- Job: hold a servo's motor, sensor and gear pin at exact centres, between two covers.
- Datum: x from the middle of the 23 x 12 mm case toward the lead, z from the servo's underside.
- Motor: x -6.2, face up at z 14.9; 8 along x, 10 across, 12 long; boss 3.5; index hole 1.1 at x -9.0.
- Potentiometer: x 5.5, seated at z 14.9; body 9 x 7.4 x 3.5, with a tail 6 wide that runs to x -1.0 at z 11.4 to 12.4; bush 3.0; hooks at y ±3.9 to 4.4, catching at z 16.0.
- Pin: 1.2 diameter, x -0.5, foot at z 13.2; top held in the upper cover from z 25.8 to the pin's end at 27.2.
- Gears: first, 9.9 across, on the pin from z 16.1; second on the potentiometer's axis from z 17.25.
- Covers: joints at z 5.4 (inner ledge at 4.7) and 16.9.
- Screws: 1.0, at (±10, ±4.5), right through.
- Board: top at z 2.9, needs backing at x 8.25.
- Lead: three 1.1 wires on z 1.0, to be pinched in the lower cover's notch, 3.4 wide at z 1.0 and opening upward by 3° a side.
- Load: 38 N sideways on the pin at z 23.4.
- 500,000 a year; straight-opening moulds.

Three axes must keep their distances, so one 0.9 mm deck carries all three bores: 3.52 mm for the motor's boss, 3.02 for the potentiometer's bush and 1.16 for the pin, a 0.04 press. A boss under the deck deepens the pin's hole to 2.9 mm.

PA6, injection moulded, fills the 0.7 mm lips that locate the top cover. Everything draws up or down, and the tall walls have half a degree of draft.

Motor and potentiometer vary in size, so each is gripped by four crush ribs that bite 0.05 mm a side. A 0.9 mm peg enters the index hole, so the motor goes in one way round only. Windows let the potentiometer's barbs through.

The first wheel runs in a well sunk 1.1 mm under the upper joint, widened to 10.24 mm round it. The second gear's seat is a ring, cut back to clear that wheel.

Two feet back the board at the rear, and a tongue reaches down to z 1.85, squeezing the wires by 0.25 mm.

CAD program (CadQuery, mm):

```python
"""Middle case."""

import cadquery as cq
from math import atan2, degrees, hypot, radians, tan

LENGTH, WIDTH = 23.0, 12.0
LOWER_SEAM = 5.4
UPPER_SEAM = 16.9
CORNER = 0.7
TOP_CORNER = 0.4
EDGE = 0.25
FINE_EDGE = 0.15
DRAFT = 0.5
SLOPE = tan(radians(DRAFT))
WALL = 0.9
DECK = 0.9
ROOM_CORNER, ROOT = 0.4, 0.2  # inside radii
DECK_TOP = 15.8  # sunk under the upper seam, which gives the wheels their width
DECK_UNDER = DECK_TOP - DECK
END_PLAY = 0.15
PILOT_PLAY = 0.02
CRUSH = 0.1
PRESS = 0.04
SEAM_PLAY = 0.05
LEAD_IN = 0.3
STEP_WIDE, STEP_DEEP, RIM_GAP = 0.45, 0.7, 0.1  # the lower seam seats on its step, so the screws clamp through their posts
SPIGOT_Z, SKIRT_Z = LOWER_SEAM - STEP_DEEP, LOWER_SEAM + RIM_GAP
LIP_THICK, LIP_HIGH, LIP_LONG, SIDE_LIP_X = 0.7, 0.8, 4.0, -6.2  # lips that locate the top cover
END_LIP_X = LENGTH / 2 - (UPPER_SEAM - SKIRT_Z) * SLOPE - SEAM_PLAY
SCREW_X, SCREW_Y = 10.0, 4.5
SCREWS = [(i * SCREW_X, j * SCREW_Y) for i in (-1, 1) for j in (-1, 1)]
FRONT_SCREWS, REAR_SCREWS = SCREWS[:2], SCREWS[2:]
SCREW_CLEAR = 1.2
CHANNEL = 1.3
POST = 1.15
STAGES = [(0.2, 9, 48, 0.5), (0.25, 9, 39, 0.6), (0.3, 9, 31, 0.4), (0.4, 7, 23, 0.3)]
TIPS = [(2.34, 9.9), (2.96, 10.06), (3.49, 9.7), (3.77, 9.74)]
CENTRES = [module * (pinion + wheel) / 2 for module, pinion, wheel, _ in STAGES]
OUTPUT_X = 5.5
PIN_X = OUTPUT_X - CENTRES[3]
MOTOR_X = PIN_X - CENTRES[0]
FACES, DECK_GAP, WHEEL_GAP, TIP_GAP = [0.8, 1.0, 2.2, 4.5], 0.3, 0.35, 0.17  # widths of the four wheels, and the room under and round them
GEAR_1_Z, GEAR_2_Z = (DECK_TOP + DECK_GAP + WHEEL_GAP * k + sum(FACES[:k]) for k in range(2))
PIN_D = 1.2
PIN_Z = 13.2
PIN_BOSS, PIN_BOSS_Z, PIN_SEAT = 2.8, 12.5, 2.6
GEAR_2_SEAT, SEAT_CUT = 4.8, 0.8  # a ring on the deck, cut back toward the first gear
MOTOR_D = 10.0
MOTOR_FLATS = 8.0
MOTOR_LENGTH = 12.0
INDEX_X = -2.8
INDEX_PEG = (0.9, 0.6)
MOTOR_NOSE = (3.5, 0.6)
PARTITION, POCKET_PLAY = 1.0, 0.1  # from the can's flat
RIB_RADIUS, RIB_PITCH, RIB_Z, RIB_POINT = 0.4, 3.6, 7.5, 1.5  # crush ribs that hold the can square
POT_BODY = (9.0, 7.4, 3.5)
POT_BUSH = 3.0
HOOK_Y = 3.9
HOOK_WINDOW = (2.2, 1.05)
CHEEK_PITCH, CHEEK_Y, CHEEK_Z = 5.5, 3.95, 10.4  # ribs of the side walls that carry the crush ribs
BOARD = (20.4, 9.6, 0.8)
BOARD_Z = DECK_UNDER - MOTOR_LENGTH - BOARD[2]
PIP_X = OUTPUT_X + CHEEK_PITCH / 2
WIRE = 1.1
SQUEEZE = 0.25  # of the insulation, under the tongue
NOTCH_WIDE, NOTCH_Z, NOTCH_DRAFT = 3.4, BOARD_Z - WIRE, 3


def level(z, x=0):
    """A workplane at that height, its origin on the axis at x."""
    return cq.Workplane("XY", origin=(x, 0, z))


def from_below(x, y, z):
    """The workplane of a hole that is sunk upward."""
    return cq.Workplane(cq.Plane(origin=(x, y, z), xDir=(1, 0, 0), normal=(0, 0, -1)))


def rounded_outline(length, width, radius):
    return cq.Sketch().rect(length, width).vertices().fillet(radius).reset()


def room_outline(post, wall=WALL, front=None, corner=ROOM_CORNER):
    """The inside of a shell, or its part behind front, less a screw post of that radius in each corner."""
    reach = 2  # a post runs on into both walls
    rear, side = LENGTH / 2 - wall, WIDTH / 2 - wall
    front = -rear if front is None else front

    def on_wall(v):
        return min(rear - abs(v.X), side - abs(v.Y)) < 0.01

    return (
        cq.Sketch()
        .push([((front + rear) / 2, 0)])
        .rect(rear - front, 2 * side)
        .reset()
        .rarray(2 * (SCREW_X + reach), 2 * (SCREW_Y + reach), 2, 2)
        .rect(2 * (reach + post), 2 * (reach + post), mode="s")
        .reset()
        .vertices()
        .filter(lambda v: not on_wall(v))
        .fillet(post)
        .reset()
        .vertices()
        .filter(on_wall)
        .fillet(corner)
        .reset()
    )


def pocket_outline(flats, across, inset=0):
    """The motor's pocket, set in all round: round with a flat in front, square with round corners toward the partition."""
    flats, across = flats - 2 * inset, across - 2 * inset
    return (
        cq.Sketch()
        .push([(flats / 2, 0)])
        .slot(flats, across)
        .reset()
        .rect(flats, WIDTH, mode="i")
        .reset()
        .vertices(">X")
        .fillet(2 * WALL - inset)
        .reset()
        .vertices("<X")
        .fillet(ROOM_CORNER - inset)
        .reset()
    )


def drafted_room(mouth, end, height):
    """The hollow that a core leaves, rising from its mouth."""
    return (
        cq.Workplane("XY")
        .placeSketch(mouth, end.moved(cq.Location((0, 0, height))))
        .loft(ruled=True)
        .faces(">Z")
        .edges()
        .fillet(ROOT)
    )


def drafted_bar(length, width, height, draft):
    """A square-edged bar that narrows away from its base, or widens if the draft is negative."""
    ease = 2 * abs(height) * tan(radians(draft))
    return (
        cq.Workplane("XY")
        .rect(length, width)
        .workplane(offset=height)
        .rect(length - ease, width - ease)
        .loft(ruled=True)
    )


def crush_rib(length):
    """A round rib, pointed at its lower end."""
    return (
        cq.Workplane("XZ")
        .polyline([
            (0, -RIB_POINT),
            (RIB_RADIUS / 4, -RIB_POINT),
            (RIB_RADIUS, 0),
            (RIB_RADIUS, length),
            (0, length),
        ])
        .close()
        .revolve()
    )


depth = DECK_UNDER - SPIGOT_Z
grow = depth * SLOPE  # the pockets are so much wider a side at their mouth
case = (
    level(SKIRT_Z)
    .placeSketch(rounded_outline(LENGTH, WIDTH, CORNER))
    .extrude(UPPER_SEAM - SKIRT_Z, taper=DRAFT)
)

# Spigot of the lower seam
inset = STEP_WIDE + SEAM_PLAY
spigot = (
    level(SPIGOT_Z)
    .placeSketch(rounded_outline(LENGTH - 2 * inset, WIDTH - 2 * inset, TOP_CORNER))
    .extrude(SKIRT_Z - SPIGOT_Z)
    .faces("<Z")
    .edges()
    .chamfer(FINE_EDGE)
)
case = case.union(spigot)

# Well over the deck, wider round the first wheel
well = level(DECK_TOP).placeSketch(room_outline(POST, WALL + RIM_GAP)).extrude(UPPER_SEAM - DECK_TOP)
wheel_room = level(DECK_TOP, PIN_X).circle(TIPS[0][1] / 2 + TIP_GAP).extrude(UPPER_SEAM - DECK_TOP)
case = case.cut(well).cut(wheel_room)

# Motor pocket, with two pointed crush ribs on each flat and the index peg
flats, across = MOTOR_FLATS + 2 * (POCKET_PLAY + grow), MOTOR_D + POCKET_PLAY + 2 * grow
pocket = drafted_room(pocket_outline(flats, across), pocket_outline(flats, across, grow), depth)
case = case.cut(pocket.translate((MOTOR_X, 0, SPIGOT_Z)))
# The ways of the two front screws: they open into the motor's room, so that no thin web stands between
for x, y in FRONT_SCREWS:
    dx = x - MOTOR_X
    channel = (
        level(SPIGOT_Z, MOTOR_X)
        .center(dx * 0.75, y * 0.75)
        .slot2D(hypot(dx, y) / 2 + CHANNEL, CHANNEL, degrees(atan2(y, dx)))
        .extrude(depth - ROOT, taper=DRAFT)
    )
    case = case.cut(channel)
motor_rib = crush_rib(DECK_TOP - RIB_Z).val()
case = case.union(
    level(RIB_Z, MOTOR_X)
    .rarray(MOTOR_FLATS - CRUSH + 2 * RIB_RADIUS, RIB_PITCH, 2, 2)
    .eachpoint(lambda loc: motor_rib.moved(loc))
)
peg = (
    level(DECK_UNDER - INDEX_PEG[1], MOTOR_X + INDEX_X)
    .circle(INDEX_PEG[0] / 2)
    .extrude(INDEX_PEG[1])
    .faces("<Z")
    .edges()
    .chamfer(FINE_EDGE)
)
case = case.union(peg)

# Room of the potentiometer, behind the partition
partition = MOTOR_X + MOTOR_FLATS / 2 + PARTITION - grow
pot_room = drafted_room(
    room_outline(POST, front=partition),
    room_outline(POST + grow, WALL + grow, partition + grow, ROOM_CORNER - grow),
    depth,
)
case = case.cut(pot_room.translate((0, 0, SPIGOT_Z)))

# Cheeks with the potentiometer's crush ribs; the rear pair joins the posts and runs on down to the board
for side in (-1, 1):
    front_cheek = drafted_bar(
        WALL, WIDTH / 2 - STEP_WIDE - CHEEK_Y, DECK_TOP - CHEEK_Z, -DRAFT
    ).translate((OUTPUT_X - CHEEK_PITCH / 2, side * (CHEEK_Y + WIDTH / 2 - STEP_WIDE) / 2, CHEEK_Z))
    rear_cheek = drafted_bar(
        SCREW_X - PIP_X, WIDTH / 2 - WALL + ROOT - CHEEK_Y, DECK_TOP - SPIGOT_Z, -DRAFT
    ).translate((
        PIP_X - WALL / 2 + (SCREW_X - PIP_X) / 2,
        side * (CHEEK_Y + WIDTH / 2 - WALL + ROOT) / 2,
        SPIGOT_Z,
    ))
    pip = drafted_bar(WALL, WALL, BOARD_Z + BOARD[2] - SPIGOT_Z, DRAFT).translate(
        (PIP_X, side * (CHEEK_Y + WALL / 2), SPIGOT_Z)
    )
    case = case.union(front_cheek).union(rear_cheek).union(pip)
pot_rib = crush_rib(DECK_TOP - CHEEK_Z - RIB_POINT).val()
case = case.union(
    level(CHEEK_Z + RIB_POINT, OUTPUT_X)
    .rarray(CHEEK_PITCH, POT_BODY[1] - CRUSH + 2 * RIB_RADIUS, 2, 2)
    .eachpoint(lambda loc: pot_rib.moved(loc))
)

# Boss of the gear pin
case = case.union(level(PIN_BOSS_Z, PIN_X).circle(PIN_BOSS / 2).extrude(DECK_UNDER - PIN_BOSS_Z))

# Tongue that fills the notch of the bottom cover and pinches the lead
tip = NOTCH_Z + WIRE - SQUEEZE
wide = NOTCH_WIDE + 2 * (SKIRT_Z - NOTCH_Z) * tan(radians(NOTCH_DRAFT)) - END_PLAY
narrow = wide - 2 * (SKIRT_Z - tip) * tan(radians(NOTCH_DRAFT))
tongue = (
    cq.Workplane("YZ", origin=(LENGTH / 2 - WALL, 0, 0))
    .polyline([(-narrow / 2, tip), (narrow / 2, tip), (wide / 2, SKIRT_Z), (-wide / 2, SKIRT_Z)])
    .close()
    .extrude(WALL - SEAM_PLAY)
    .faces("<Z")
    .edges("|Y")
    .fillet(EDGE)
)
case = case.union(tongue)

# Seats of the first two gears
case = case.union(level(DECK_TOP, PIN_X).circle(PIN_SEAT / 2).extrude(GEAR_1_Z - DECK_TOP))
seat = (
    level(DECK_TOP, OUTPUT_X)
    .circle(GEAR_2_SEAT / 2)
    .circle((POT_BUSH + PILOT_PLAY) / 2)
    .extrude(GEAR_2_Z - DECK_TOP)
    .cut(
        level(DECK_TOP, OUTPUT_X - SEAT_CUT - GEAR_2_SEAT / 2)
        .rect(GEAR_2_SEAT, GEAR_2_SEAT)
        .extrude(GEAR_2_Z - DECK_TOP)
    )
)
case = case.union(seat)

# Lips that locate the top cover: inside its side walls, and in notches under its tabs
lip_y, lip_top = WIDTH / 2 - WALL - SEAM_PLAY, UPPER_SEAM + LIP_HIGH
side_lips = (
    level(DECK_TOP, SIDE_LIP_X)
    .rarray(1, 2 * lip_y - LIP_THICK, 1, 2)
    .rect(LIP_LONG, LIP_THICK)
    .extrude(lip_top - DECK_TOP)
    .faces(">Z")
    .edges(">Y or <Y")
    .chamfer(LEAD_IN)
)
end_lips = (
    level(UPPER_SEAM)
    .rarray(2 * END_LIP_X - LIP_THICK, 1, 2, 1)
    .rect(LIP_THICK, LIP_LONG)
    .extrude(LIP_HIGH)
    .faces(">Z")
    .edges(">X or <X or >Y or <Y")
    .chamfer(LEAD_IN)
)
case = case.union(side_lips).union(end_lips)

# Bores of the three axes, windows for the potentiometer's hooks, screw holes
for x, pilot in ((MOTOR_X, MOTOR_NOSE[0]), (OUTPUT_X, POT_BUSH)):
    case = (
        case.copyWorkplane(from_below(x, 0, DECK_UNDER))
        .pushPoints([(0, 0)])
        .cskHole(pilot + PILOT_PLAY, pilot + 2 * LEAD_IN, 130, DECK)
    )
# A steep lead-in leaves the face round the pin's bore wide
case = (
    case.copyWorkplane(level(GEAR_1_Z, PIN_X))
    .pushPoints([(0, 0)])
    .cskHole(PIN_D - PRESS, PIN_D - PRESS + 2 * LEAD_IN * tan(radians(30)), 60, GEAR_1_Z - PIN_Z)
)
windows = (
    level(DECK_UNDER - ROOT, OUTPUT_X)
    .rarray(1, 2 * (HOOK_Y - SEAM_PLAY) + HOOK_WINDOW[1], 1, 2)
    .rect(*HOOK_WINDOW)
    .extrude(DECK + ROOT)
)
front_holes = (
    level(DECK_UNDER - ROOT)
    .pushPoints(FRONT_SCREWS)
    .circle(SCREW_CLEAR / 2)
    .extrude(UPPER_SEAM - DECK_UNDER + ROOT)
)
case = case.cut(windows).cut(front_holes)
half = (UPPER_SEAM - SPIGOT_Z) / 2
for x, y in REAR_SCREWS:
    rear_hole = (
        cq.Workplane("XZ", origin=(x, y, 0))
        .polyline([
            (0, SPIGOT_Z),
            (SCREW_CLEAR / 2, SPIGOT_Z),
            (SCREW_CLEAR / 2 - half * SLOPE, SPIGOT_Z + half),
            (SCREW_CLEAR / 2, UPPER_SEAM),
            (0, UPPER_SEAM),
        ])
        .close()
        .revolve()
    )
    case = case.cut(rear_hole)

result = case
```
